To close the underside and front of a thermal cycler's lid, and hold the seal round its heated platen, we need 1,500 liners a year. From the platen's centre, and up from the housing deck, the liner clears 3 mm rims, a 118 x 84 mm platen at 110 °C and a 127.8 x 85.5 mm sample plate standing up to 13.5 mm high; it hangs from a steel frame at 32.5 mm (±50.5 across, 74 forward; ±38, 70 back) and carries the cover's bosses at 24 mm (±122, 74 forward; ±117, 57 back). The seal's foot is 149 x 108 mm outside, 2.5 wide and 3 high; an 8 mm latch spring pushes with up to 14 N at 73 forward and 16 up; a 46 mm keeper enters the front, which leans 24.5 degrees; the latch's 78 mm paddle turns 16 degrees on a pin 97.5 forward and 31 up, reaches under the keeper with a 42 mm hook and stops against the liner both ways; the hinge, 113 mm wide and 129 over its stop pins, stands in the rear edge with its axis 104 back and 14 up; the 3 mm cover closes round the liner; moulds over 200 mm must be straight-pull.

The sample plate stands higher than the liner's underside, so it sets the window: about 130 x 92 mm, which leaves 1.3 mm beside the plate's ends. The hot platen is then only 4 to 6 mm from the edge. Polycarbonate keeps its stiffness there better than a PC-ABS blend would.

Floor and leaning front are one 2.5 mm wall, injection moulded. The underside runs 1 mm above the deck's rims. Wells, groove and openings all face up or down, so the mould opens straight.

The seal's groove is 2.2 mm wide and grips the 2.5 mm foot without glue. A ridge on the upper side leaves 2 mm of plastic behind it.

Eight posts reach up to the frame and the cover's bosses. They are hollow from below, with walls of about 1.9 mm, so they mould without thick sections and short screws can sit near their tops. A small box, open toward the latch, backs the spring and keeps it from moving sideways. The front opening is 49 mm wide for the keeper.

CAD program (CadQuery, mm):

```python
"""Lid liner, placed as in the shut cycler: the platen's centre is at x = 0, y = 46, the deck at z = 169, and the front faces -Y."""

import math
import cadquery as cq

WALL = 3
FORM = [  # height, half width, the same at the back, back, start of the cheek, corner of the nose (x, y), nose
    (5, 140, 136, 163, -55, 102, -189, -207),
    (60, 139, 134.5, 162, -55, 101, -187, -205),
    (112, 138, 132, 161, -55, 99, -183, -201),
    (167, 136, 128, 160, -52, 94, -172, -189),
    (215, 131, 122, 158, -46, 88, -158, -175)]
BACK_R, NOSE_R, EDGE_R = 43, 20, 6
TOP = 209
RIM = 172
SLOPE, RAKE = 29, 24.5  # display face from level, lid seam from upright
SEAM_Y, SEAM_Z, SEAM_GAP = -62.5, 205.5, 0.5
BLOCK_Y = 46
LINER_Z = RIM + 1
LINER_T = 2.5
LID_FRAME_Z = 201.5
HINGE_X = 56.4
FRAME_SCREWS = [(s * x, y) for x, y in ((50.5, -28), (38, 116)) for s in (1, -1)]
COVER_SCREWS, COVER_BOSS_Z = [(s * x, y) for x, y in ((122, -28), (117, 103)) for s in (1, -1)], 193
SEAL, SEAL_R, SEAL_W, SEAL_GROOVE, SEAL_GRIP = (149, 108), 6, 2.5, 3, 0.3
PADDLE_X = 39
HOOK_X = 21
HOOK_Z = 178.5
LATCH_SPRING_Z = 185
LATCH_SPRING_Y = (-45.5, -27)
LIP_Y = -50.5


def tan(angle):
    return math.tan(math.radians(angle))


def seam(z, back=0):
    """The point (y, z) of the raked seam between shell and lid."""
    return SEAM_Y + (SEAM_Z - z) * tan(RAKE) + back, z


def outline(points, radii=()):
    """A polygon with the corners (index, radius) rounded."""
    s = cq.Sketch().polygon([*points, points[0]])
    for i, r in radii:
        s = s.vertices(cq.selectors.NearestToPointSelector((*points[i], 0))).fillet(r).reset()
    return s


def across(points, radii=(), half=220):
    """A side view (y, z), drawn out to both sides."""
    return cq.Workplane("YZ", origin=(-half, 0, 0)).placeSketch(outline(points, radii)).extrude(2 * half)


def turned(points):
    """A half section (r, z), revolved."""
    return cq.Workplane("XZ").polyline(points).close().revolve(360, (0, 0), (0, 1))


def rounded(width, height, r):
    return cq.Sketch().rect(width, height).vertices().fillet(r)


def drafted(x, y, size, r, z0, z1, draft=1):
    """A rounded block of this size at z0 that narrows toward z1."""
    less = abs(z1 - z0) * tan(draft)
    end = rounded(size[0] - 2 * less, size[1] - 2 * less, r).moved(cq.Location((0, 0, z1 - z0)))
    return cq.Workplane("XY", origin=(x, y, z0)).placeSketch(rounded(*size, r), end).loft(ruled=True)


def peg(x, y, d, z0, z1, draft=0.75):
    """A round boss or core pin, d across at z0, that narrows toward z1."""
    return turned([(0, z0), (d / 2, z0), (d / 2 - abs(z1 - z0) * tan(draft), z1), (0, z1)]).translate((x, y, 0))


def plan(z, half, rear_half, back, cheek, corner_x, corner_y, nose, inset=0):
    wire = (
        cq.Workplane("XY")
        .moveTo(rear_half, back)
        .lineTo(half, cheek)
        .tangentArcPoint((corner_x, corner_y), relative=False)
        .threePointArc((0, nose), (-corner_x, corner_y))
        .moveTo(rear_half, back)
        .lineTo(-rear_half, back)
        .lineTo(-half, cheek)
        .tangentArcPoint((-corner_x, corner_y), relative=False)
        .wire()
        .val()
    )
    face = cq.Face.makeFromWires(wire)
    face = face.fillet2D(NOSE_R, cq.Workplane(obj=face).vertices("<Y").vals())
    face = face.fillet2D(BACK_R, cq.Workplane(obj=face).vertices(">Y").vals())
    wire = face.outerWire()
    if inset:
        wire = wire.offset2D(-inset)[0]
    return wire.moved(cq.Location((0, 0, z)))


def form(inset=0):
    """Shell and shut lid as one body; with an inset, the room inside."""
    face, top = SEAM_Z - inset * math.hypot(1, tan(SLOPE)), TOP - inset
    side = [(-220, 0), (-220, face - (220 + SEAM_Y) * tan(SLOPE)), (SEAM_Y + (top - face) / tan(SLOPE), top), (129 - inset * 0.2, top), (180 - inset * 0.2, top - 20), (180, 0)]
    body = cq.Workplane(obj=cq.Solid.makeLoft([plan(*row, inset) for row in FORM]))
    body = body.intersect(across(side, [(2, 25 - inset), (3, 120 - inset)]))
    upper = [f.Edges() for f in body.faces().vals() if f.normalAt().z > 0.7]
    rim = body.edges().filter(lambda e: sum(any(e.isSame(o) for o in edges) for edges in upper) == 1)
    return rim.fillet(EDGE_R - inset)


def band(outer, inner, r, t):
    inner_r = max(r - (outer[0] - inner[0]) / 2, 2)
    hole = cq.Workplane("XY").placeSketch(rounded(*inner, inner_r)).extrude(t)
    return cq.Workplane("XY").placeSketch(rounded(*outer, r)).extrude(t).cut(hole)


def liner_room(inset=0):
    back = SEAM_GAP + inset * math.hypot(1, tan(RAKE))
    return across([seam(230, back), seam(LINER_Z + inset, back), (200, LINER_Z + inset), (200, 230)], [(1, 4 - inset)])


def liner_ribs():
    floor, spring = LINER_Z + 1, LATCH_SPRING_Y[1]
    ribs = (
        drafted(0, BLOCK_Y, (SEAL[0] + 4, SEAL[1] + 4), SEAL_R + 2, floor, LINER_Z + SEAL_GROOVE + 2)
        .cut(drafted(0, BLOCK_Y, (SEAL[0] - 2 * SEAL_W - 4, SEAL[1] - 2 * SEAL_W - 4), 2, LINER_Z + SEAL_GROOVE + 3, floor))
        .union(drafted(0, spring - 3, (13, 10), 1, floor, LATCH_SPRING_Z + 6))  # seat of the latch spring
        .cut(drafted(0, spring - 4.9, (9, 10), 0.5, LATCH_SPRING_Z + 7, floor))
        .union(drafted(0, spring - 3.5, (1.8, 8), 0.5, floor, LATCH_SPRING_Z - 4.2))
    )
    for s in (1, -1):
        ribs = ribs.union(drafted(s * 14, -35.9, (1.8, 8), 0.5, floor, HOOK_Z + 4.5))
        ribs = ribs.union(drafted(s * 5, spring + 8.2, (1.8, 14), 0.5, floor, LATCH_SPRING_Z + 2))
    for places, top in ((FRAME_SCREWS, LID_FRAME_Z), (COVER_SCREWS, COVER_BOSS_Z)):
        for x, y in places:
            ribs = ribs.union(peg(x, y, 10.9, floor, top))
    return ribs


def liner_cuts():
    under = LINER_Z - 1

    def well(x, y, top):
        return turned([(0, under), (3.6, under), (3.25, top - LINER_T), (1.75, top - LINER_T), (1.7, top + 1), (0, top + 1)]).translate((x, y, 0))

    return [drafted(0, BLOCK_Y, (130.5, 92.5), 3, under, LINER_Z + 4),
            band([side - SEAL_GRIP for side in SEAL], [side - 2 * SEAL_W + SEAL_GRIP for side in SEAL], SEAL_R - SEAL_GRIP / 2, SEAL_GROOVE + 1).translate((0, BLOCK_Y, under)),
            drafted(0, LIP_Y + 0.4, (2 * HOOK_X + 7, 11), 1, under, 198).union(drafted(0, LIP_Y - 5, (2 * HOOK_X + 7, 8), 1, under, 193.5)),
            drafted(0, 160, (2 * HINGE_X + 2, 42), 2, under, LINER_Z + 4).union(drafted(0, 163.5, (132, 30), 1, under, LINER_Z + 4)),
            *(well(x, y, LID_FRAME_Z) for x, y in FRAME_SCREWS), *(well(x, y, COVER_BOSS_Z) for x, y in COVER_SCREWS)]


liner = (
    form(WALL + 0.4)
    .intersect(liner_room())
    .cut(liner_room(LINER_T))
    .cut(drafted(0, SEAM_Y, (2 * PADDLE_X + 2.5, 30), 1, TOP, 199.5))
    .union(liner_ribs())
)
for tool in liner_cuts():
    liner = liner.cut(tool)

result = liner
```
